- Joins a soft gripper to a robot's wrist and takes in its air. 600 a year, indoors.
- Datum: centre of the underside, z up, dowel towards +x.
- Wrist, above: ISO 9409-1-50-4-M6. It has a 31.5 H7 recess, a 6 H7 dowel hole and four M6 threads on a 50 mm circle, the first 45° from the dowel. M6 × 12 screws enter from below.
- Stem, from below: its end is 9.97 mm across and 14 mm long. A flat 1 mm deep faces −x at z = 7 mm. It must come out with a hand key.
- Air elbow: M5, pointing to −y, seated 31.5 mm from the axis at z = 7.5 mm.
- Air nipple: M5, pointing down at y = −22 mm, seated at z = 1.5 mm. Both studs are 4 mm long, with 9 mm seals.
- Load through the stem: 13 N m bending, 6.4 N m twist.

Nearly everything here is round about one axis, so I turn it from 6061-T6 and then mill and drill the rest.

- The diameter is 65 mm: the 50 mm bolt circle plus 11 mm counterbores leaves 2 mm of rim.
- At 13 mm thick, 8 mm counterbores sink the heads and leave 5 mm under them, so the M6 × 12 screws reach 7 mm into the wrist.
- The 3 mm centring boss gives the 14 mm stem socket its depth, with a 2 mm floor. A vent through the floor lets air out as the stem goes in.
- Bending bears hardest at the socket's lip, with an estimated 100 MPa, well below yield.
- An M6 set screw from the rim presses on the stem's flat. Only the inner 15 mm is threaded; a 6.6 mm bore leads the key in.
- Two drillings meet inside to join the air ports, so hose pull ends in this part.

The model, in FreeCAD:

```python
"""Wrist flange. The dowel lies along +x, the set screw along -x and the air inlet along -y."""

import math

import FreeCAD as App
import Part
from FreeCAD import Vector

M5 = 5
M6 = 6
M6_CLEAR = 6.6
M5_CORE = 4.2
LEAD_IN = 0.3
FLANGE_D, FLANGE_T, FLANGE_EDGE = 65, 13, 0.5
WRIST_CIRCLE, WRIST_FIRST = 50, 45  # the first bolt's angle is from the dowel
WRIST_BORE_D, WRIST_BORE_DEPTH = 11, 8
CENTRING_D, CENTRING_PLAY, CENTRING_H = 31.5, 0.02, 3
DOWEL_D = 6
DOWEL_DEPTH = 8
DOWEL_GRIP = 0.02
INLET_Z, INLET_FLAT, FEED_R, FEED_SINK, PASSAGE_D = 7.5, 1, 22, 1.5, 3
STEM_D = 10
FLANGE_SOCKET = 14
VENT_D = 4.5
LOCK_Z = 7
LOCK_L = 16
FLAT_DEPTH = 1
PORT_THREAD, PORT_DRILL = 4.3, 5.7
BOSS_D = CENTRING_D - CENTRING_PLAY
INLET_R = FLANGE_D / 2 - INLET_FLAT
DOWEL_HOLE_D = DOWEL_D - DOWEL_GRIP
LOCK_TOP = STEM_D / 2 - FLAT_DEPTH + LOCK_L

flange = Part.makeCylinder(FLANGE_D / 2, FLANGE_T)
flange = flange.makeChamfer(FLANGE_EDGE, [e for e in flange.Edges if isinstance(e.Curve, Part.Circle)])
boss = Part.makeCylinder(BOSS_D / 2, CENTRING_H, Vector(0, 0, FLANGE_T))
boss = boss.makeChamfer(FLANGE_EDGE, [e for e in boss.Edges if e.BoundBox.ZMin > FLANGE_T + CENTRING_H / 2])
flange = flange.fuse(boss).removeSplitter()

dowel_pos = Vector(WRIST_CIRCLE / 2, 0, FLANGE_T)
dowel_sink = DOWEL_D / 2 + LEAD_IN
down = Vector(0, 0, -1)
flange = flange.cut(Part.makeCylinder(DOWEL_HOLE_D / 2, DOWEL_DEPTH, dowel_pos, down))
flange = flange.cut(Part.makeCone(dowel_sink, 0, dowel_sink, dowel_pos, down))

for i in range(4):
    angle = math.radians(WRIST_FIRST + 90 * i)
    pos = Vector(WRIST_CIRCLE / 2 * math.cos(angle), WRIST_CIRCLE / 2 * math.sin(angle), 0)
    flange = flange.cut(Part.makeCylinder(M6_CLEAR / 2, FLANGE_T, pos))
    flange = flange.cut(Part.makeCylinder(WRIST_BORE_D / 2, WRIST_BORE_DEPTH, pos))

stem_sink = STEM_D / 2 + LEAD_IN
flange = flange.cut(Part.makeCylinder(STEM_D / 2, FLANGE_SOCKET))
flange = flange.cut(Part.makeCone(stem_sink, 0, stem_sink))
flange = flange.cut(Part.makeCylinder(VENT_D / 2, FLANGE_T + CENTRING_H))

# Side lock
flange = flange.cut(Part.makeCylinder(M6 / 2, FLANGE_D, Vector(0, 0, LOCK_Z), Vector(-1, 0, 0)))
flange = flange.cut(Part.makeCylinder(M6_CLEAR / 2, FLANGE_D, Vector(-LOCK_TOP, 0, LOCK_Z), Vector(-1, 0, 0)))

# Air way: an M5 port in a flat on the rim, and another in a spot face underneath
flange = flange.cut(Part.makeBox(
    FLANGE_D, 2 * INLET_FLAT, FLANGE_D,
    Vector(-FLANGE_D / 2, -INLET_R - 2 * INLET_FLAT, INLET_Z - FLANGE_D / 2)))
for d, deep in ((M5, PORT_THREAD), (M5_CORE, PORT_DRILL), (PASSAGE_D, INLET_R - FEED_R)):
    flange = flange.cut(Part.makeCylinder(d / 2, deep, Vector(0, -INLET_R, INLET_Z), Vector(0, 1, 0)))

feed_pos = Vector(0, -FEED_R, FEED_SINK)
flange = flange.cut(Part.makeCylinder(WRIST_BORE_D / 2, FEED_SINK, feed_pos, down))
flange = flange.cut(Part.makeCylinder(M5 / 2, PORT_THREAD, feed_pos))
flange = flange.cut(Part.makeCylinder(M5_CORE / 2, INLET_Z + PASSAGE_D / 2 - FEED_SINK, feed_pos))

result = flange.removeSplitter()
Part.show(result)
```
